This piece closes the drive end of a servo motor, carries its front bearing and bolts the motor to a machine; 8,000 are needed a year. All positions run rearward from the mounting face, with x and y from the shaft axis. The machine needs an IEC FF165 face: pilot 130 j6, at most 3.5 mm high, and four 12 mm holes on a 165 mm circle. A steel bearing ring, 79 mm outside, lies from 1 to 28.5 mm, with a groove 4 mm wide and 0.8 deep from 12 mm. The motor's shell starts at 14 mm with a 132 H7 bore, eight M6 threads at (±65, ±41) and (±41, ±65), and a 3 mm dowel at (23.5, -68) standing out 4 mm. Outside, the shell is 143.5 mm square, less the corners where x and y both pass 47.5 mm; a 10 mm radius fills each inner angle, so on the diagonals the wall reaches 71.3 mm from the axis. Resin begins at 29.5 mm. The bearing is 72 mm outside, goes in from the front and presses with 1,135 N radially at 16 mm, and the flange carries 24.3 N m. Nothing but the pilot may stand proud enough to touch the machine, and the shell joint must keep dust out.

The shape has a hub, a flange and many pockets, and 8,000 a year pays for a die, so it is cast in A380 round the steel ring. The ring's groove fills with metal and locks it lengthwise. Casting can pull the ring out of round, so its bore keeps 0.5 mm of stock all round and is bored afterwards.

The mounting face, pilot, the hub's front end and opening, joint face and spigot are turned. The spigot is 131.96 mm across and 6 mm long. Its groove squeezes a 1.5 mm O-ring cord to about 1.2 mm.

Between hub and pilot the metal is a 4 mm web, stiffened by four diagonal ribs that carry the bearing load outward. The ribs are cored from behind, and the rim is cored where the shell's wall covers it, so no thick lumps are left to shrink.

The eight M6 heads sit in notches with floors 8.5 mm behind the face. A 6 mm head then ends 2.5 mm below the face, with 5.5 mm of flange under it.

The model, in CadQuery:

```python
"""Front end bell."""

import math
import cadquery as cq

FRAME = 143.5
HALF = FRAME / 2
DRAFT, PIN_DRAFT, CORE_DRAFT = 1.5, 2, 3
STOCK = 0.5  # on the machined faces of castings
LEAD_IN = 0.5
NOSE_R = 0.4  # inside corners of turned pieces
TIE_ACROSS, TIE_OUT = 41, 65  # eight screws into the shell
DOWEL_AT = (23.5, -68)
DOWEL_HOLE_D, DOWEL_HOLE_L = 3.2, 5
CLEAR = {3: 3.4, 4: 4.5, 5: 5.5, 6: 6.6}
FLANGE_T, EAR_R = 14, 13.4
BOLT_CIRCLE, BOLT_HOLE_D = 165, 12
PILOT_D, PILOT_H = 130, 3.4
RECESS_D, RECESS_FLOOR_Z, HUB_D, SEAL_BORE_D = 119, 11, 83, 74  # the last is the hub's opening, which lets the bearing in; it holds no seal
RIB_W, RIB_TOP_Z = 17, -1
RIB_STEP_L, RIB_STEP_Z = 3.5, -2.8  # each rib stands higher next to the hub
RIB_CORE, RIB_CORE_R, RIB_CORE_DEPTH = (15, 11), 52.5, 12
BELL_WEB_Z = 15
RIM_CORE_R, RIM_CORE_W, RIM_CORE_DEPTH, RIM_CORES, RIM_CORE_ARC = 68.1, 2.6, 9.5, 12, 25
EAR_CORE = ((56.5, 45.6), 3.2, 9)  # place, diameter, depth
NOTCH_FLOOR_Z, NOTCH_R, NOTCH_INNER_ANGLE, NOTCH_OUTER_ANGLE = 8.5, 5.6, 45, 20
SPIGOT_L, SPIGOT_WALL, SPIGOT_PLAY = 6, 3.5, 0.04
GROOVE_W = 2.15
GROOVE_DEPTH = 1.2
GROOVE_FROM = 1.5
FRONT_BORE_D = 132
FRONT_RING_D = 79
FRONT_RING_Z = 1
FRONT_RING_L = 27.5
KEYING_W, KEYING_DEPTH = 4, 0.8  # the groove that locks a ring in its casting


def tan(degrees):
    return math.tan(math.radians(degrees))


def polar(radius, degrees):
    return radius * math.cos(math.radians(degrees)), radius * math.sin(math.radians(degrees))


def circle_of(radius, count, start=0):
    return [polar(radius, start + 360 * k / count) for k in range(count)]


def twofold(half):
    """The corners (x, y, ...) of the right half, and their mirror image."""
    return [*half, *[(-x, y, *rest) for x, y, *rest in reversed(half)]]


def fourfold(quarter):
    """The corners of the first quadrant, mirrored all round."""
    upper = twofold(quarter)
    return [*upper, *[(x, -y, *rest) for x, y, *rest in reversed(upper)]]


def eightfold(eighth):
    """The same, for corners that are also mirrored about the diagonal."""
    return fourfold([*eighth, *[(y, x, *rest) for x, y, *rest in reversed(eighth)]])


TIE_SCREWS = eightfold([(TIE_OUT, TIE_ACROSS)])
BOLT_HOLES = circle_of(BOLT_CIRCLE / 2, 4, 45)


def outline(corners):
    """A closed sketch through corners (x, y) or (x, y, radius)."""
    wire = cq.Wire.makePolygon([cq.Vector(*corner[:2]) for corner in corners], close=True)
    for x, y, *radius in corners:
        if radius:
            place = cq.Vector(x, y)
            nearest = min(wire.Vertices(), key=lambda vertex: (vertex.Center() - place).Length)
            wire = wire.fillet2D(radius[0], [nearest])
    return cq.Sketch().face(wire)


def turned(corners):
    """A half section through corners (r, z) or (r, z, radius), revolved about Z."""
    return cq.Workplane("XZ").placeSketch(outline(corners)).revolve(360, (0, 0, 0), (0, 1, 0))


def all_round(tool, count, start=0):
    """Copies of a solid, spread about Z."""
    turns = [cq.Location((0, 0, 0), (0, 0, 1), start + 360 * k / count) for k in range(count)]
    return cq.Workplane("XY").newObject([tool.val().moved(turn) for turn in turns])


def rounded_rect(length, width, radius):
    return cq.Sketch().rect(length, width).vertices().fillet(radius)


def drafted_block(length, width, height, x, z):
    """A block with sharp corners that widens upwards by the cores' draft."""
    wider = 2 * height * tan(CORE_DRAFT)
    return (
        cq.Workplane("XY", origin=(x, 0, z))
        .rect(length, width)
        .workplane(offset=height)
        .rect(length + wider, width + wider)
        .loft(ruled=True)
    )


def arc_slot(workplane, radius, width, middle, arc):
    first, last = middle - arc / 2, middle + arc / 2
    inner, outer = radius - width / 2, radius + width / 2

    def cap(angle, way):
        (x, y), (dx, dy) = polar(radius, angle), polar(width / 2, angle + way * 90)
        return x + dx, y + dy

    return (
        workplane.moveTo(*polar(inner, first))
        .threePointArc(polar(inner, middle), polar(inner, last))
        .threePointArc(cap(last, 1), polar(outer, last))
        .threePointArc(polar(outer, middle), polar(outer, first))
        .threePointArc(cap(first, -1), polar(inner, first))
        .close()
    )


def blind_hole(d, depth):
    """What a 118 degree drill takes, from z = 0 down."""
    return turned([(0, 0), (d / 2, 0), (d / 2, -depth), (0, -depth - d / 2 / tan(59))])


def spigot_profile(bore_d, face_z, way):
    """A bell's spigot with its O-ring groove, from the joint face to the tip: corners (r, z)."""
    r, root = (bore_d - SPIGOT_PLAY) / 2, bore_d / 2 - GROOVE_DEPTH
    steps = [(r, 0, NOSE_R), (r, GROOVE_FROM), (root, GROOVE_FROM), (root, GROOVE_FROM + GROOVE_W), (r, GROOVE_FROM + GROOVE_W),
             (r, SPIGOT_L - LEAD_IN), (r - LEAD_IN, SPIGOT_L)]
    return [(radius, face_z + way * along, *rest) for radius, along, *rest in steps]


FRONT_KEYING_Z = 11  # along the ring


def ring_outside(d, length, keying_z):
    """The outside of a bearing ring, front to rear."""
    r, root = d / 2, d / 2 - KEYING_DEPTH
    return [(r, 0), (r, keying_z), (root, keying_z), (root, keying_z + KEYING_W), (r, keying_z + KEYING_W), (r, length)]


def ring_room(d, length, keying_z, z):
    """The room that a bearing ring keeps free in its casting."""
    return turned([(0, z), *[(r, z + along) for r, along in ring_outside(d, length, keying_z)], (0, z + length)])


def screw_notch():
    """One notch beside an ear: a round floor between two walls that open to the flange's edge."""
    half, lean = (NOTCH_INNER_ANGLE + NOTCH_OUTER_ANGLE) / 2, (NOTCH_INNER_ANGLE - NOTCH_OUTER_ANGLE) / 2
    dx, dy = polar(NOTCH_R / math.sin(math.radians(half)), lean - 90)
    x, y, top = TIE_ACROSS + dx, TIE_OUT + dy, HALF + 2
    return outline([(x, y, NOTCH_R), (x + (top - y) * tan(NOTCH_OUTER_ANGLE), top), (x - (top - y) * tan(NOTCH_INNER_ANGLE), top)])


def front_bell_casting():
    front, back, tip = -PILOT_H - STOCK, FLANGE_T + STOCK, FLANGE_T + SPIGOT_L + STOCK
    hub_end, deep = FRONT_RING_Z + FRONT_RING_L, (RECESS_FLOOR_Z - front) * tan(CORE_DRAFT)
    pilot, spigot, inside = PILOT_D / 2 + STOCK, FRONT_BORE_D / 2 + STOCK, FRONT_BORE_D / 2 - SPIGOT_WALL
    bell = (
        cq.Workplane("XY", origin=(0, 0, back))
        .placeSketch(rounded_rect(FRAME, FRAME, EAR_R))
        .extrude(-FLANGE_T - 2 * STOCK, taper=DRAFT)
    )
    # pilot, spigot and inner hub
    bell = bell.union(turned([
        (0, front), (pilot, front), (pilot + 0.2, 0), (spigot + 0.2, FLANGE_T), (spigot, tip), (inside, tip),
        (inside - 0.3, BELL_WEB_Z, 1.5), (HUB_D / 2 + 1.7, BELL_WEB_Z, 1.5), (HUB_D / 2 + 1, hub_end), (0, hub_end)]))
    # recess between hub and pilot
    bell = bell.cut(turned([
        (HUB_D / 2, front), (RECESS_D / 2, front), (RECESS_D / 2 - deep, RECESS_FLOOR_Z, 2), (HUB_D / 2 + deep, RECESS_FLOOR_Z, 2)]))
    # four ribs, cored from inside
    rib = drafted_block((RECESS_D - HUB_D) / 2 + 4, RIB_W, RECESS_FLOOR_Z - RIB_TOP_Z + 1, (HUB_D + RECESS_D) / 4, RIB_TOP_Z)
    rib_step = drafted_block(RIB_STEP_L + 2, RIB_W - 0.4, RIB_TOP_Z - RIB_STEP_Z, HUB_D / 2 + RIB_STEP_L / 2 - 1, RIB_STEP_Z)
    rib_core = (
        cq.Workplane("XY", origin=(RIB_CORE_R, 0, BELL_WEB_Z))
        .placeSketch(rounded_rect(*RIB_CORE, 3))
        .extrude(-RIB_CORE_DEPTH, taper=CORE_DRAFT)
    )
    bell = bell.union(all_round(rib, 4, 45)).union(all_round(rib_step, 4, 45)).cut(all_round(rib_core, 4, 45))
    # the rim is cored under the shell's wall
    middle, end_w = 180 / RIM_CORES, RIM_CORE_W - 2 * RIM_CORE_DEPTH * tan(PIN_DRAFT)
    rim_core = arc_slot(cq.Workplane("XY", origin=(0, 0, back)), RIM_CORE_R, RIM_CORE_W, middle, RIM_CORE_ARC)
    rim_core = arc_slot(rim_core.workplane(offset=-RIM_CORE_DEPTH), RIM_CORE_R, end_w, middle, RIM_CORE_ARC).loft(ruled=True)
    bell = bell.cut(all_round(rim_core, RIM_CORES))
    place, pin_d, pin_depth = EAR_CORE
    bell = bell.cut(
        cq.Workplane("XY", origin=(0, 0, back))
        .pushPoints(eightfold([place]))
        .circle(pin_d / 2)
        .extrude(-pin_depth, taper=PIN_DRAFT)
    )
    # screw notches
    notch = (
        cq.Workplane("XY", origin=(0, 0, NOTCH_FLOOR_Z))
        .placeSketch(screw_notch())
        .extrude(-NOTCH_FLOOR_Z - 1, taper=-CORE_DRAFT)
    )
    bell = bell.cut(all_round(notch, 4)).cut(all_round(notch.mirror("YZ"), 4))
    # room for the steel ring
    return bell.cut(ring_room(FRONT_RING_D, FRONT_RING_L, FRONT_KEYING_Z, FRONT_RING_Z))


PILOT_PROFILE = [(PILOT_D / 2 - LEAD_IN, -PILOT_H), (PILOT_D / 2, LEAD_IN - PILOT_H), (PILOT_D / 2, 0, NOSE_R)]
SEAL_BORE_PROFILE = [(SEAL_BORE_D / 2 + LEAD_IN, -PILOT_H), (SEAL_BORE_D / 2, LEAD_IN - PILOT_H), (SEAL_BORE_D / 2, FRONT_RING_Z)]

bell = front_bell_casting()
# flange face, pilot, the hub's front end and its opening
bell = bell.cut(turned([
    (0, -PILOT_H - 2), (0, FRONT_RING_Z), *reversed(SEAL_BORE_PROFILE), *PILOT_PROFILE, (FRAME, 0), (FRAME, -PILOT_H - 2)]))
# joint face and spigot
tip, inside = FLANGE_T + SPIGOT_L, FRONT_BORE_D / 2 - 2 * SPIGOT_WALL
bell = bell.cut(turned([
    (FRAME, FLANGE_T), *spigot_profile(FRONT_BORE_D, FLANGE_T, 1), (inside, tip), (inside, tip + 2), (FRAME, tip + 2)]))
bell = (
    bell.copyWorkplane(cq.Workplane("XY", origin=(0, 0, FLANGE_T)))
    .pushPoints(BOLT_HOLES)
    .hole(BOLT_HOLE_D)
    .pushPoints(TIE_SCREWS)
    .hole(CLEAR[6])
)
bell = bell.cut(blind_hole(DOWEL_HOLE_D, DOWEL_HOLE_L).translate((*DOWEL_AT, FLANGE_T)))

result = bell
```
